The gate of our slit valve sits on a 35 mm round stem that rocks by 1.8°. Design the piece that joins stem to pivots. The datum is the pivot axis where it crosses the stem; forward is toward the gate.

- Two 12 mm m6 pins lie on the pivot axis. Their rollers' inner faces are 43.9 mm either side; fixed plates stand at 46.
- A 59 mm bellows and its collar surround the stem from 12 mm behind the axis forward. The collar bears on this part.
- Two 16 mm springs push from behind, one 24 right and 12.5 up, one 24 left and 12.5 down. They seat about 28 behind the axis and must be equally long with the stem leaning 1°, gate end up.
- A cam comes to 31 behind, a wall to 11 ahead. Covers lie 32 above and below.

Loads: 3.5 kN at 164 ahead, 9.1 kN at 63 behind, 6.3 kN on each pivot. The stem must be set square to the pivots at assembly and come out for service. Room air, 60 °C, 300 a year.

The pivots lie level with the bellows, so the body has to stand behind it and reach round. An 18 mm thick body fills the space from 12 to 30 mm behind the axis. Two arms, 13 mm thick, run forward beside the bellows with 1.4 mm to spare each side, and give each pin a 13 mm grip.

A weld or cross pin would fix the stem's angle for good. I slit the body from the bore to the top, 1.5 mm wide, and draw it together with an M8 screw of class 12.9 across the slit. At 40 N m it pulls about 40/(0.2 × 0.008) = 25 kN. Over the thread's 36.6 mm² that is 683 MPa, which would stretch a class 8.8 screw for good. The stem can be turned in a jig, clamped, and released later.

Clamping bows the block, so the pivot holes are reamed last, with the screw tight on a plug.

The spring seats are 2.2 and 1.8 mm deep, which makes up for the 1° lean. The block is milled from aged 17-4PH, whose high yield lets the slit spring open again, and passivated.

The part in FreeCAD (millimetres):

```python
"""Stem block."""

import FreeCAD as App
import Part
from FreeCAD import Vector
from math import radians

TILT = 1  # degrees that the shut stem leans with no seat to bear on
G18 = 9.73  # 1/8 pipe thread, which this part doesn't have
PITCH = {2: 0.4, 3: 0.5, 4: 0.7, 5: 0.8, 6: 1, 8: 1.25, 10: 1, G18: 0.907}
CORE = {2: 1.6, 3: 2.5, 4: 3.3, 5: 4.2, 6: 5, 8: 6.8, 10: 9, G18: 8.8}
CLEAR = {3: 3.4, 4: 4.5, 5: 5.5, 6: 6.6, 8: 9}
PRESS = 0.02  # interference of the pins
RUN_OUT = 1.6  # pitches drilled beyond a thread
YOKE_X = -101.5
PIVOT_X = -11
SLIDE_W = 87.8
YOKE_T = 12
PIN_D = 12
SPRING_SEAT_D = 16.5
SPRINGS = [(-24, 12.5), (24, -12.5)]  # y and z, either side of the stem
BLOCK_SEAT = -28
SPRING_SEATS = [(BLOCK_SEAT + round(z * radians(TILT), 1), y, z) for y, z in SPRINGS]  # abreast when the stem leans
SPRING_L = PIVOT_X + BLOCK_SEAT - YOKE_X - YOKE_T
STEM_D = 35
BLOCK_BACK, BLOCK_FACE, BLOCK_H, BLOCK_Z = -30, -12, 58, 2
ARM_END, ARM_T, ARM_H = 10, 13, 38
SLIT, CLAMP_Z, CLAMP_SEAT, CLAMP_SINK_D, CLAMP_TAP = 1.5, 23, 13, 14, 20
CLAMP_X = (BLOCK_BACK + BLOCK_FACE) / 2
X = Vector(1, 0, 0)
Y = Vector(0, 1, 0)


def tapped(size, depth, point, way):
    thread = Part.makeCylinder(size / 2, depth, point, way)
    core = Part.makeCylinder(CORE[size] / 2, depth + RUN_OUT * PITCH[size], point, way)
    return thread.fuse(core)


block = Part.makeBox(
    BLOCK_FACE - BLOCK_BACK, SLIDE_W, BLOCK_H, Vector(BLOCK_BACK, -SLIDE_W / 2, BLOCK_Z - BLOCK_H / 2)
)
arms = [
    Part.makeBox(ARM_END - BLOCK_FACE, ARM_T, ARM_H, Vector(BLOCK_FACE, y, -ARM_H / 2))
    for y in (-SLIDE_W / 2, SLIDE_W / 2 - ARM_T)
]
block = block.multiFuse(arms).removeSplitter()

block = block.cut(Part.makeCylinder(STEM_D / 2, 2 * SLIDE_W, Vector(-SLIDE_W, 0, 0), X))
for seat in SPRING_SEATS:
    block = block.cut(Part.makeCylinder(SPRING_SEAT_D / 2, SPRING_L, Vector(*seat), -X))
# the clamp bows the block, so the pivots' holes are reamed with it drawn tight
block = block.cut(Part.makeCylinder((PIN_D - PRESS) / 2, 2 * SLIDE_W, Vector(0, -SLIDE_W, 0), Y))
block = block.cut(Part.makeBox(SLIDE_W, SLIT, BLOCK_H, Vector(-SLIDE_W / 2, -SLIT / 2, 0)))

# a screw across the slit clamps the stem
clamp = Vector(CLAMP_X, 0, CLAMP_Z)
block = block.cut(tapped(8, CLAMP_TAP, clamp, -Y))
block = block.cut(Part.makeCylinder(CLEAR[8] / 2, SLIDE_W, clamp, Y))
block = block.cut(Part.makeCylinder(CLAMP_SINK_D / 2, SLIDE_W, clamp + Y * CLAMP_SEAT, Y))

result = block.removeSplitter()
Part.show(result)
```
